- Carries the belt drive of a moving carriage, under a fixed beam; 10 a year.
- Datum: rear mounting face, at the height of both pulley axes, midway along the part.
- Reducer on the front, 216 to the left: 60 mm pilot, four M8 on a 96 mm square. The belt runs behind.
- Idler 224 to the right, on an M20 stud that must slide 26 inward to fit the belt and 30 outward to tension it.
- Beam seats 64 above the datum, with M6 threads 297 to each side, 29 and 55 in front of the rear face.
- The carriage passes 93 below the datum; its belt clamp rises behind the part, 7 clear of the rear face.
- Loads: 1,000 N of belt pull, a drive of about 8 kg on the front, and 3.9 kN along the belt when an end stop behind the face is hit. There is one stop for each direction, 64 below the datum, and its line lies 30 behind its seat.
- Indoors, wiped down.

One folded channel can be the drive's mounting plate, its hanger and, but for the end stops, its own stiffener, so I cut and bend it from 3 mm stainless sheet. At ten a year this needs no tooling.

The web stands upright between belt and reducer. A 75 mm flange at the top reaches forward under the beam and takes both rows of bolts. A 25 mm flange at the bottom keeps the web's free edge straight. The section is 142 mm high, so it ends 78 mm below the pulley axes and clears the carriage by 15 mm. Its 640 mm length leaves 23 mm beyond the outer bolts.

The reducer gets a 60.3 mm hole for its pilot and four 9 mm holes. The idler's slot is 78 × 21 mm, which lets a 20 mm stud move 26 mm inward and 32 mm outward. The beam's bolt holes are drilled after folding. The bare 3 mm web is too weak for the end stops: 3.9 kN on a line 30 mm behind the seat is 117 N m. With half going to each side, over the web's full height, that makes 58,500 / (142 × 3² / 6) = 275 MPa, and the sheet yields at about 210.

So a 5 mm plate, 120 × 126 mm with the same slot, is welded behind the idler's slot to carry the right-hand stop. It sits 8 mm low, so that it reaches 71 mm below the axes, past the stop's line. The stop bears below the slot, where 60 mm of plate and web share the bend: 58,500 × 2.5 / (60 × (5³ + 3³) / 12) = 192 MPa, which leaves little to spare. The plate also takes the idler's pull off the web, and leaves 2 mm to the carriage's belt clamp. The left-hand stop goes between the reducer's two lower screws, which pass its 117 N m into the reducer as a pair of forces of 117,000 / 96 = 1,220 N. The reducer's flange ends 60 mm below the axes, 4 mm short of the stop's line, so the strip of web under it has only the bottom flange to stiffen it. Ribs of 3 mm sheet, welded between the flanges at both ends and in the middle, keep the channel from twisting. A trial stop in each direction should follow, to show that the web stays straight at both seats.

CAD program (OpenSCAD, mm):

```openscad
// Tray. Origin: the back of the web, at the pulleys' height, in the tray's middle.

$fn = 96;
eps = 0.01;

BOTH = [-1, 1];
CLEAR = [[3, 3.4], [4, 4.5], [5, 5.5], [6, 6.6], [8, 9], [10, 11], [12, 13.5], [20, 21]];  // clearance holes
POST_TOP = 1560;
BEAM_W = 75;
TRAY_X = -38;
TRAY_L = 640;
TRAY_H = 142;
TRAY_T = 3;
TRAY_R = 4;
TRAY_TOP_W = 75;
TRAY_FOOT_W = 25;
TRAY_PAD = [50, BEAM_W, 6];
TRAY_BOLT_X = 297;
TRAY_BOLT_Y = [-152, -126];
TRAY_TOP = POST_TOP - TRAY_PAD[2];
TRAY_BACK = -97;
MOTOR_X = -254;
AXIS_Z = 1490;
BELT_PITCH = 8;
BELT_TEETH = 140;
PULLEY_TEETH = 30;
CENTRES = (BELT_TEETH - PULLEY_TEETH) * BELT_PITCH / 2;
IDLER_X = MOTOR_X + CENTRES;
REDUCER_BOLTS = 96;
REDUCER_PILOT = 60;
IDLER_SLOT = [-36, 42];
SLOT_PLATE = [120, 126, 5];  // takes the idler's and the right-hand stop's loads off the thin web
SLOT_PLATE_DROP = 8;

top = TRAY_TOP - AXIS_Z;  // outer faces of the flanges
foot = top - TRAY_H;
motor = MOTOR_X - TRAY_X;
slot = IDLER_X - TRAY_X + (IDLER_SLOT[0] + IDLER_SLOT[1]) / 2;
low = foot + TRAY_T;
high = top - TRAY_T;
clip = TRAY_R + 1;  // the ribs' corners clear the bends

function arc(centre, r, from, to, n = $fn / 4) =
    [for (i = [0:n]) let (a = from + (to - from) * i / n) centre + r * [cos(a), sin(a)]];

// Sheet bent at inside radius TRAY_R, drawn in y and z.
module folded_section() {
    outer = TRAY_R + TRAY_T;
    upper_bend = [-outer, top - outer];
    lower_bend = [-outer, foot + outer];
    polygon(concat(
        [[-TRAY_TOP_W, top]],
        arc(upper_bend, outer, 90, 0),
        arc(lower_bend, outer, 0, -90),
        [[-TRAY_FOOT_W, foot], [-TRAY_FOOT_W, low]],
        arc(lower_bend, TRAY_R, -90, 0),
        arc(upper_bend, TRAY_R, 0, 90),
        [[-TRAY_TOP_W, high]]
    ));
}

module rib() {
    polygon([
        [-TRAY_T - clip, low],
        [-TRAY_FOOT_W, low],
        [-TRAY_TOP_W, high],
        [-TRAY_T - clip, high],
        [-TRAY_T, high - clip],
        [-TRAY_T, low + clip]
    ]);
}

// Extrudes a profile drawn in y and z along x, from x.
module along_x(x, length) {
    translate([x, 0, 0])
        rotate([90, 0, 90])
            linear_extrude(length)
                children();
}

module rounded_rectangle(size, r) {
    offset(r)
        square([size[0] - 2 * r, size[1] - 2 * r], center = true);
}

module web_hole(d, x, z) {
    translate([x, eps, z])
        rotate([90, 0, 0])
            cylinder(d = d, h = TRAY_T + 2 * eps);
}

difference() {
    union() {
        along_x(-TRAY_L / 2, TRAY_L)
            folded_section();

        // the plate welded behind the slot
        translate([slot, SLOT_PLATE[2], -SLOT_PLATE_DROP])
            rotate([90, 0, 0])
                linear_extrude(SLOT_PLATE[2])
                    rounded_rectangle([SLOT_PLATE[0], SLOT_PLATE[1]], 5);

        // ribs at both ends and in the middle
        for (x = [-TRAY_L / 2, -TRAY_T / 2, TRAY_L / 2 - TRAY_T])
            along_x(x, TRAY_T)
                rib();
    }

    // reducer
    web_hole(REDUCER_PILOT + 0.3, motor, 0);
    for (a = BOTH, b = BOTH)
        web_hole(lookup(8, CLEAR), motor + a * REDUCER_BOLTS / 2, b * REDUCER_BOLTS / 2);

    // tray bolts
    for (s = BOTH, y = TRAY_BOLT_Y)
        translate([s * TRAY_BOLT_X, y - TRAY_BACK, high - eps])
            cylinder(d = lookup(6, CLEAR), h = TRAY_T + 2 * eps);

    // through the web and the plate
    translate([slot, SLOT_PLATE[2] + eps, 0])
        rotate([90, 0, 0])
            linear_extrude(SLOT_PLATE[2] + TRAY_T + 2 * eps)
                rounded_rectangle([IDLER_SLOT[1] - IDLER_SLOT[0], lookup(20, CLEAR)], 3);
}
```
